A side brush on a robot vacuum cleaner turns at 140 rpm, driven by a small motor through two gear steps. This piece is the link between them: it takes the motor's pinion and drives the brush's gear, turning freely on a fixed 2 mm steel pin.

Both mates are acetal, module 0.5, 20° pressure angle. The motor's pinion has 10 teeth, shifted by +0.3 modules, 18.0 mm from the pin, at heights 23.2 to 27.7 mm. The brush's gear has 65 teeth, shifted by -0.3, 18.75 mm from the pin, at 19.7 to 23.0 mm; its hub, 5.2 mm across, goes on up to 28.3 mm. The housing leaves 19.0 to 28.5 mm along the pin and a radius of 16.6 mm. At the peak the brush takes 0.09 N m. Each robot has two, so 100,000 a year are wanted.

The centre distances settle the teeth: 2 x 18.0 / 0.5 - 10 = 62 for the wheel, and 2 x 18.75 / 0.5 - 65 = 10 for the pinion. Shifts of -0.3 and +0.3 modules balance those of the mates and thicken the small pinion's teeth at the root.

Both gears are one PA6 moulding, so no joint has to carry the torque. PA6 runs well against acetal. The tooth load is 0.09 / 0.01625 = 5.5 N, or about 13 MPa at the pinion's root over the 3.3 mm face in mesh.

The wheel is 2.5 mm thick and starts at 23.7 mm, 0.7 mm above the brush's gear. Its tips, at a radius of 15.85 mm, pass that gear's hub with 18.75 - 2.6 - 15.85 = 0.3 mm to spare. A recess in its top thins the web to 1.5 mm, so it shrinks more evenly.

The 2.15 mm bore is long, from 19.1 to 28.3 mm, which keeps the wheel from tilting. About 0.3 mm of end play remains in the housing.

The part in build123d (millimetres):

```python
"""Middle gear."""

import math
from build123d import *

DRAFT = 1
PIN_BORE = 2.15
SHIFT, BACKLASH = 0.3, 0.05  # of the pinions; off each tooth
BRUSH_SEAT = 16.5
BRUSH_MODULE = 0.5
BRUSH_PINION_TEETH = 10
MIDDLE_TEETH = 62
MIDDLE_FACE = 2.5
OUTPUT_Z = 19.7
MIDDLE_Z = 23.7
BRUSH_LID_Z = 28.5
SIDES = (1, -1)


def cos(angle):
    return math.cos(math.radians(angle))


def tan(angle):
    return math.tan(math.radians(angle))


class Round(BasePartObject):
    """A post or hole of diameter d at height start, narrowing by the draft toward end."""

    def __init__(self, d, start, end, draft=0, mode=Mode.ADD):
        base, high = Plane((0, 0, start), z_dir=(0, 0, end - start)), abs(end - start)
        super().__init__(Solid.make_cone(d / 2, d / 2 - high * tan(draft), high, base) if draft else Solid.make_cylinder(d / 2, high, base), mode=mode)


def teeth(module, count, shift=0, outside=None, round_root=False):
    """An involute gear's face, 20 degrees, with one tooth on +x; an outside diameter shortens the teeth."""
    pitch = module * count / 2
    base, root, tip = pitch * cos(20), pitch + module * (shift - 1.25), outside / 2 if outside else pitch + module * (shift + 1)

    def point(r, side, k):
        roll = math.acos(min(base / r, 1))
        half = (math.pi / 2 + 2 * shift * tan(20) - BACKLASH / module) / count + tan(20) - math.radians(20) - math.tan(roll) + roll
        return Vector(r, 0).rotate(Axis.Z, 360 * k / count + side * math.degrees(half))

    radii, edges = [max(base, root), (max(base, root) + tip) / 2, tip], []
    for k in range(count):
        edges += [Edge.make_three_point_arc(*(point(r, side, k) for r in radii)) for side in SIDES]
        edges.append(Edge.make_line(point(tip, -1, k), point(tip, 1, k)))
        if round_root:
            edges.append(Edge.make_three_point_arc(point(radii[0], 1, k), Vector(root - 0.05, 0).rotate(Axis.Z, 360 * (k + 0.5) / count), point(radii[0], -1, k + 1)))
        else:
            edges.append(Edge.make_line(point(root, 1, k), point(root, -1, k + 1)))
            edges += [Edge.make_line(point(root, side, k), point(base, side, k)) for side in SIDES if base > root]
    return Face(Wire(edges))


with BuildPart() as gear:
    extrude(Pos(0, 0, MIDDLE_Z) * teeth(BRUSH_MODULE, MIDDLE_TEETH, -SHIFT), MIDDLE_FACE, dir=(0, 0, 1))
    extrude(Pos(0, 0, MIDDLE_Z) * teeth(BRUSH_MODULE, BRUSH_PINION_TEETH, SHIFT), MIDDLE_Z - OUTPUT_Z + 0.6, dir=(0, 0, -1))
    Round(26, MIDDLE_Z + MIDDLE_FACE, MIDDLE_Z + 1.5, 3, mode=Mode.SUBTRACT)
    Round(5, MIDDLE_Z + 1.5, BRUSH_LID_Z - 0.2, DRAFT)
    Round(PIN_BORE, BRUSH_SEAT, BRUSH_LID_Z, mode=Mode.SUBTRACT)

result = gear.part
```
